- Datum: shoulder axis on the plate's inner face; y along the link, z outward, x to the arm's rear; joint angles count forward; mm.
- The plate is the undriven side of a desktop robot arm's first link. It hides the arm's leads and stops both joints.
- Hubs at y 0 and 128: pilot Ø15 to z 4, bore 12 for leads, four M2.5 threads on Ø21 at 45°, Ø2.5 dowel at y −11 and 139, to z 4.5.
- A bundle Ø3.2 runs from hub to hub through a coupler 15 × 14 × 4.
- Ø4 stop pins reach z 4. Shoulder: radius 28, fixed 150° forward from vertical; link travel −60° to 30°. Elbow: radius 19, on the next link's line; travel 0° to 90°. Stop 3° beyond.
- Peak torque against the stops: 24 and 11 N m.
- A cap closes each axis outside, M10 × 0.75, 2.4 deep.
- Indoors; keep it light. 150 a year.

This plate is a lid, a cable duct and a pair of stops. I mill it from 7075, 12.5 mm thick, and hollow it from the inside to 3 mm walls and a 2.5 mm floor. A sheet in a 1.21 mm rebate closes it and is clamped by the hubs. A 7.5 mm slot leads the bundle from each hub into the hollow, which holds the coupler.

The hollow ends 6 mm short of each axis, so both stop grooves lie in solid metal. They are 4.5 wide and 4.5 deep, and their ends meet the pins. At the shoulder the pin pushes with 24 / 0.028 = 860 N on about 4 × 2.8 mm, or 77 MPa, which 7075 bears easily.

Each hub has a pilot for place and a dowel for angle, so the link's zero survives service. Its M2.5 heads sit 8.2 mm deep from outside, with 3.1 mm of plate under them. The floor carries the cap's thread.

The part in build123d (millimetres):

```python
"""Lower idle plate."""

from math import acos, atan2, cos, degrees, hypot, radians, sin, sqrt, tan
from build123d import *

LOWER_LENGTH = 128
UPPER_LENGTH = 130
OVERRUN = 3  # from a limit to its stop pin
LIMITS = {"yaw": (-150, 150), "shoulder": (-60, 30), "lower elbow": (0, 90), "upper elbow": (-90, 90), "wrist": (-90, 90),
          "roll": (-120, 120), "finger": (-30, 35), "tip": (0, 30)}  # from the straight arm
CLEARANCE = {2: 2.4, 2.5: 2.9, 3: 3.4, 4: 4.5, 5: 5.5}
COUNTERBORE = {2: 4.2, 2.5: 4.9, 3: 6, 4: 7.6, 5: 9.5}
LEAD = 0.3
DOT, DOT_PITCH, DOT_INSET = 1.1, 4.5, 4.5
GAP = 29.5
LOWER_THICK, LOWER_RADIUS, LOWER_END, LOWER_END_HALF, LOWER_CORNER = 12.5, 35, 24.5, 27, 8
UPPER_THICK, UPPER_RADII, UPPER_WAIST = 8.5, (28, 24), 200
PLATE_EDGE, PLATE_INNER_EDGE = 2, 1
PLATE_WALL, PLATE_FLOOR, SKIN, SKIN_INSET, BOSS_D, CABLE_SLOT = 3, 2.5, 1.21, 1.5, 28, 7.5
CAP_THREAD = (10, 0.75)
STOPS = {"shoulder": (4, 20, 28, 150), "lower elbow": (4, 14, 19, 0), "upper elbow": (3, 14, 19.3, 0), "wrist": (3, 14, 19.3, 0)}
STOP_TOP, LINK_JOINTS = GAP + 4, {"lower": ("shoulder", "lower elbow"), "upper": ("upper elbow", "wrist")}
HUB_BORE = 12
HUB_BOLTS = 21
HUB_PILOT = 15
HUB_GRIP = 4.3
HUB_DOWEL = 2.5
HUB_DOWEL_R = 11
UP = (Align.CENTER, Align.CENTER, Align.MIN)
FLIP = Rot(180, 0, 0)


def polar(radius, angle):
    return radius * cos(radians(angle)), radius * sin(radians(angle))


def spots(points, z, down=False):
    """Places at the given x and y on a face that looks up, or down."""
    return [Pos(x, y, z) * (FLIP if down else Location()) for x, y in points]


def rounded(sketch, radius):
    """The sketch with its outer corners rounded, as a cutter leaves a pocket."""
    with BuildSketch() as result:
        add(sketch)
        offset(amount=-radius, kind=Kind.ARC)
        offset(amount=radius, kind=Kind.ARC)
    return result.sketch


def inset(sketch, amount):
    with BuildSketch() as result:
        add(sketch)
        offset(amount=-amount, kind=Kind.INTERSECTION)
    return result.sketch


class Bore(BasePartObject):
    """A hole down from its place, in steps of (diameter, depth), with a lead-in and a drill's point if asked for."""

    def __init__(self, *steps, lead=0, point=False):
        rim, top = [(0, 0), (steps[0][0] / 2 + lead, 0)], lead
        for diameter, depth in steps:
            rim += [(diameter / 2, -top), (diameter / 2, -depth)]
            top = depth
        rim.append((0, -top - point * steps[-1][0] / 2 / tan(radians(70))))
        wire = Wire.make_polygon([(r, 0, z) for r, z in dict.fromkeys(rim)])
        super().__init__(Solid.revolve(Face(wire), 360, Axis.Z), mode=Mode.SUBTRACT)


def Reamed(diameter, depth):
    return Bore((diameter, depth), (round(diameter - 0.2, 1), depth + 0.7), lead=LEAD, point=True)


def Counterbored(size, sink, depth):
    return Bore((COUNTERBORE[size], sink), (CLEARANCE[size], depth))


def Dot():
    return Cone(0, DOT / 2, DOT / 2, align=(Align.CENTER, Align.CENTER, Align.MAX), mode=Mode.SUBTRACT)


def lower_outline():
    with BuildSketch() as sketch:
        end = LOWER_LENGTH + LOWER_END
        way = degrees(atan2(end, LOWER_END_HALF) - acos(LOWER_RADIUS / hypot(end, LOWER_END_HALF)))
        x, y = polar(LOWER_RADIUS, way)
        with BuildLine():
            Polyline((x, y), (LOWER_END_HALF, end), (-LOWER_END_HALF, end), (-x, y))
            ThreePointArc((-x, y), (0, -LOWER_RADIUS), (x, y))
        make_face()
        fillet(sketch.vertices().group_by(Axis.Y)[-1], LOWER_CORNER)
    return sketch.sketch


def upper_outline():
    """Two round ends and, on each side, one hollow arc that touches both."""
    a, b = (radius + UPPER_WAIST for radius in UPPER_RADII)
    along = (a * a - b * b + UPPER_LENGTH ** 2) / (2 * UPPER_LENGTH)
    centre, far = Vector(sqrt(a * a - along * along), along), Vector(0, UPPER_LENGTH)
    p, q = centre * (UPPER_RADII[0] / a), far + (centre - far) * (UPPER_RADII[1] / b)
    with BuildSketch() as sketch:
        with BuildLine():
            ThreePointArc((-p.X, p.Y), (0, -UPPER_RADII[0]), p)
            ThreePointArc(q, (0, UPPER_LENGTH + UPPER_RADII[1]), (-q.X, q.Y))
            for side in (-1, 1):
                ThreePointArc((side * p.X, p.Y), (side * (centre.X - UPPER_WAIST), along), (side * q.X, q.Y))
        make_face()
    return sketch.sketch


def plate_dots(shape):
    wire = inset(shape, DOT_INSET).wire()
    count = round(wire.length / DOT_PITCH)
    return [tuple(wire @ (k / count))[:2] for k in range(count)]


def stop_sweeps(link):
    """Where each stop pin runs in its plate: the pin, the joint's y, and two angles from the plate's x, to which the pin's own angle is added."""
    if link == "lower":
        (a, b), (c, d) = LIMITS["shoulder"], LIMITS["lower elbow"]
        return [("shoulder", 0, 90 - b - OVERRUN, 90 - a + OVERRUN), ("lower elbow", LOWER_LENGTH, 90 + c - OVERRUN, 90 + d + OVERRUN)]
    a, b = (LIMITS[joint][1] + OVERRUN for joint in LINK_JOINTS[link])
    return [("upper elbow", 0, 270 - a, 270 + a), ("wrist", UPPER_LENGTH, 90 - b, 90 + b)]


def stop_slots(link, play, longer=0):
    with BuildSketch() as sketch:
        for joint, y, start, end in stop_sweeps(link):
            diameter, _, radius, angle = STOPS[joint]
            trim = degrees((play / 2 - longer) / radius)
            SlotArc(CenterArc((0, y), radius, start + angle + trim, end - start - 2 * trim, mode=Mode.PRIVATE), diameter + play)
    return sketch.sketch


def hollow_plate(shape, thick, room):
    """A plate with its rounded edges and dots, a rebate for the skin."""
    with BuildPart() as plate:
        extrude(shape, thick)
        fillet(plate.faces().sort_by(Axis.Z)[-1].edges(), PLATE_EDGE)
        fillet(plate.faces().sort_by(Axis.Z)[0].edges(), PLATE_INNER_EDGE)
        extrude(inset(shape, SKIN_INSET), SKIN, mode=Mode.SUBTRACT)
        extrude(room, thick - PLATE_FLOOR, mode=Mode.SUBTRACT)
        with Locations(*spots(plate_dots(shape), thick)):
            Dot()
    return plate.part


def middle_room(shape, length, bosses=(BOSS_D, BOSS_D)):
    """The hollow between the bosses at the two ends"""
    with BuildSketch() as room:
        add(inset(shape, PLATE_WALL))
        with Locations((0, length / 2)):
            Rectangle(80, length - 12, mode=Mode.INTERSECT)
        for y, diameter in zip((0, length), bosses):
            with Locations((0, y)):
                Circle(diameter / 2, mode=Mode.SUBTRACT)
    return rounded(room.sketch, 4.9)


def link_sizes(link):
    """Outline, length and thickness of a link's plates."""
    return (lower_outline(), LOWER_LENGTH, LOWER_THICK) if link == "lower" else (upper_outline(), UPPER_LENGTH, UPPER_THICK)


def hub_dowels(length):
    return [(0, -HUB_DOWEL_R), (0, length + HUB_DOWEL_R)]


link = "lower"

shape, length, thick = link_sizes(link)
deep = thick - PLATE_FLOOR
with BuildPart() as plate:
    add(hollow_plate(shape, thick, middle_room(shape, length)))
    # at both ends: pilot, dowel hole and screw holes of a hub, the bus's slot, the stop pin's groove and the thread for the cap
    with Locations(*spots([(0, 0), (0, length)], SKIN, down=True)):
        Bore((HUB_PILOT, HUB_GRIP - SKIN), (HUB_BORE + 1.5, deep - SKIN), (CAP_THREAD[0], thick), lead=LEAD)
    with Locations(*spots(hub_dowels(length), SKIN, down=True)):
        Reamed(HUB_DOWEL + 0.03, 3.8)
    with Locations((0, 0, thick), (0, length, thick)), PolarLocations(HUB_BOLTS / 2, 4, 45):
        Counterbored(2.5, thick - HUB_GRIP, thick)
    with Locations((0, length / 2, 0)):
        Box(CABLE_SLOT, length, deep, align=UP, mode=Mode.SUBTRACT)
    extrude(stop_slots(link, 0.5), STOP_TOP - GAP + 0.5, mode=Mode.SUBTRACT)

result = plate.part
```
